Two of these drive a rack from opposite ends in an air actuator, so 10,000 are needed a year. The rack's shoulder is the datum. From it projects a spigot, 6.31 mm across and 8 mm long, with a hole for a 3/32 in roll pin at 4 mm. The piston runs in a 19.05 mm tube on a 1/2 × 3/4 × 1/8 in U-cup, pushes with up to 294 N, and stops against an end cap 19.15 mm from the datum. The rack is held in line by its own support, and the piston may lie 0.13 mm off the tube's axis. At the inner end of travel, the piston's first 1.8 mm passes over that support, a saddle of 6.38 mm radius. For the last 5 mm of outward travel, something on the piston must close a rubber lip of 6.05 mm bore, 3.8 mm inside the cap's 8.5 mm mouth. Behind the lip, the cap's bore is 7.5 mm across and ends 17.3 mm from the cap's face. A 1.5 mm air hole in the cap's face, 7.3 mm off the axis, must stay open.

All but the pin hole is round about one axis, so I turn it from 6061-T6 bar and drill that hole in a jig.

The head is 18.5 mm across. That leaves 0.275 mm a side, twice the possible offset, so only the U-cup touches the tube. Its groove is 12.7 mm across and 3.6 mm wide. The hub is 11.5 mm, thinner than the rack, and so clears the saddle. A socket 8.5 mm deep takes the spigot, and the hub's end face takes the push from the rack's shoulder.

A spear, 6.35 mm across and 9.9 mm long, closes the cushion's lip. Its nose tapers to 5.3 mm over 1.5 mm, so it enters without cutting the rubber, and it first touches 5 mm before the stop.

The piston stops on a raised boss, 12.5 mm across and 0.5 mm high. The air hole's edge is 6.55 mm from the axis and the boss ends at 6.25 mm, so the hole stays open.

The part in OpenSCAD (millimetres):

```openscad
/* Piston. */

$fn = 96;

INCH = 25.4;
LEAD_IN = 0.3;  // chamfer of bores and of what goes into them
BORE = 3 / 4 * INCH;
STROKE = 16;  // of the rack, from stop to stop
RACK_L = 1.5 * INCH;
// Socket in the piston's hub
SOCKET_D = INCH / 4;
SOCKET_DEPTH = 8.5;
SOCKET_CHAMFER = 0.5;
SOCKET_DRILL_D = 6.1;
SOCKET_DRILL_DEPTH = 9.2;
PIN_HOLE_D = 2.4;
PIN_AT = 4;  // from the rack's shoulder
CAP_END_X = 70.8;
CAP_L = 24.6;
CAP_X = CAP_END_X - CAP_L;
PISTON_L = CAP_X - STROKE / 2 - RACK_L / 2;
PISTON_D = BORE - 0.55;  // only the seal touches the tube: the plays of the rack's support, the spigot and the tube's seat add up to 0.13 a side
HEAD_L = 7.5;
HUB_D = 11.5;
// The boss meets the cap, and leaves the rest of the piston's face open to the cap's air hole
BOSS_D = 12.5;
BOSS_H = 0.5;
HEAD_TO = PISTON_L - BOSS_H;
HEAD_FROM = HEAD_TO - HEAD_L;
// For a 1/2 x 3/4 x 1/8 in U-cup
SEAL_GROOVE_D = INCH / 2;
SEAL_GROOVE_W = 3.6;
SEAL_GROOVE_AT = HEAD_FROM + 2.3;
// The spear cushions the last 5 mm of travel
SPEAR_D = INCH / 4;
SPEAR_L = 9.9;
SPEAR_NOSE_D = 5.3;
SPEAR_NOSE_L = 1.5;

groove_to = SEAL_GROOVE_AT + SEAL_GROOVE_W;
tip = PISTON_L + SPEAR_L;
eps = 0.01;

// A round piece about z. A corner of its half section is [diameter, z].
module turned(corners) {
    rotate_extrude()
        polygon([for (c = corners) [c[0] / 2, c[1]]]);
}

module body() {
    turned([
        [0, 0],
        [HUB_D - 2 * LEAD_IN, 0], [HUB_D, LEAD_IN],
        [HUB_D, HEAD_FROM],
        [PISTON_D - 2 * LEAD_IN, HEAD_FROM], [PISTON_D, HEAD_FROM + LEAD_IN],
        [PISTON_D, SEAL_GROOVE_AT], [SEAL_GROOVE_D, SEAL_GROOVE_AT],
        [SEAL_GROOVE_D, groove_to], [PISTON_D, groove_to],
        [PISTON_D, HEAD_TO - LEAD_IN], [PISTON_D - 2 * LEAD_IN, HEAD_TO],
        [BOSS_D, HEAD_TO], [BOSS_D, PISTON_L],
        [SPEAR_D, PISTON_L], [SPEAR_D, tip - SPEAR_NOSE_L],
        [SPEAR_NOSE_D, tip], [0, tip]
    ]);
}

// Socket for the rack's spigot
module socket() {
    turned([
        [0, -eps],
        [SOCKET_D + 2 * (SOCKET_CHAMFER + eps), -eps], [SOCKET_D, SOCKET_CHAMFER],
        [SOCKET_D, SOCKET_DEPTH], [SOCKET_DRILL_D, SOCKET_DEPTH],
        [SOCKET_DRILL_D, SOCKET_DRILL_DEPTH], [0, SOCKET_DRILL_DEPTH]
    ]);
}

// Roll pin hole
module pin_hole() {
    translate([0, 0, PIN_AT])
        rotate([0, 90, 0])
            cylinder(d = PIN_HOLE_D, h = 2 * HUB_D, center = true);
}

difference() {
    body();
    socket();
    pin_hole();
}
```
